We need a thumb grip for a small sliding bolt inside a wheel's rim. The bolt is 8 mm in diameter with a reamed 5 mm hole straight across it. Measure from the bolt's axis outward: the rim's surface is at 11 mm.

Between bolt and surface runs a slot 5.1 mm wide, and its two ends stop the bolt's 12 mm travel. The bolt slides in a bore of 8.1 mm, which nothing may scrape. The grip goes in through the slot once the bolt is in place, and then must never come loose.

Moving it takes about 6 N from a gloved thumb. It lives in room air and is wiped with ethanol. Quantity: 400 a year.

With the bolt already inside, the only way in is straight down the slot, so I make a plain turned pin with a head and press it home. No thread can then work loose.

The shank is 5.03 mm: 0.03 mm of interference in the bolt, and still 0.07 mm of play in the slot. It reaches 3 mm past the bolt's axis. That gives 7 mm of grip and stops 1 mm short of the bolt's far side, clear of the bore.

The head is 8 mm across, wider than the slot, and starts 0.5 mm above the rim so that it does not rub. It is 7.5 mm tall, enough for a gloved thumb to push from the side.

303 stainless steel turns cleanly and stands the ethanol without a coating.

The part in build123d (millimetres):

```python
"""Lock knob."""

from math import radians, sin, tan
from build123d import *

ADD = Mode.ADD


def spot(axis, u, v, w):
    return Vector({"x": (w, u, v), "y": (u, w, v), "z": (u, v, w)}[axis])


def rounded(points, radii, closed=True):
    """A wire through the points, with its corners rounded."""
    corners = []
    for k, (p, r) in enumerate(zip(points, radii)):
        a, b = (points[k - 1] - p).normalized(), (points[(k + 1) % len(points)] - p).normalized()
        half = radians(a.get_angle(b)) / 2
        corners.append((p + a * (r / tan(half)), p + (a + b).normalized() * (r / sin(half) - r), p + b * (r / tan(half))) if r else (p,))
    edges = []
    for this, following in zip(corners, corners[1:] + corners[:closed]):
        edges += [Edge.make_three_point_arc(*this)] if len(this) > 1 else []
        edges += [Edge.make_line(this[-1], following[0])] if (this[-1] - following[0]).length > 1e-5 else []
    return Wire(edges)


def section(axis, points, level=0):
    return Face(rounded([spot(axis, *p[:2], level) for p in points], [sum(p[2:]) for p in points]))


def spin(points, mode=ADD):
    revolve(section("y", points), Axis.Z, mode=mode)


def steps(start, *lengths, bore=0, edge=0.4):
    """A turned piece along z from (diameter, end) pairs, with its ends chamfered."""
    points, z = [], start
    for d, end in lengths:
        points += [(d / 2, z), (d / 2, end)]
        z = end
    (r0, z0), (r1, z1) = points[0], points[-1]
    if edge:
        points = [(r0 - edge, z0), (r0, z0 + edge), *points[1:-1], (r1, z1 - edge), (r1 - edge, z1)]
    spin([(bore / 2, z0), *points, (bore / 2, z1)])


with BuildPart() as p:
    steps(-3, (5.03, 11.5), (8, 19))

result = p.part
```
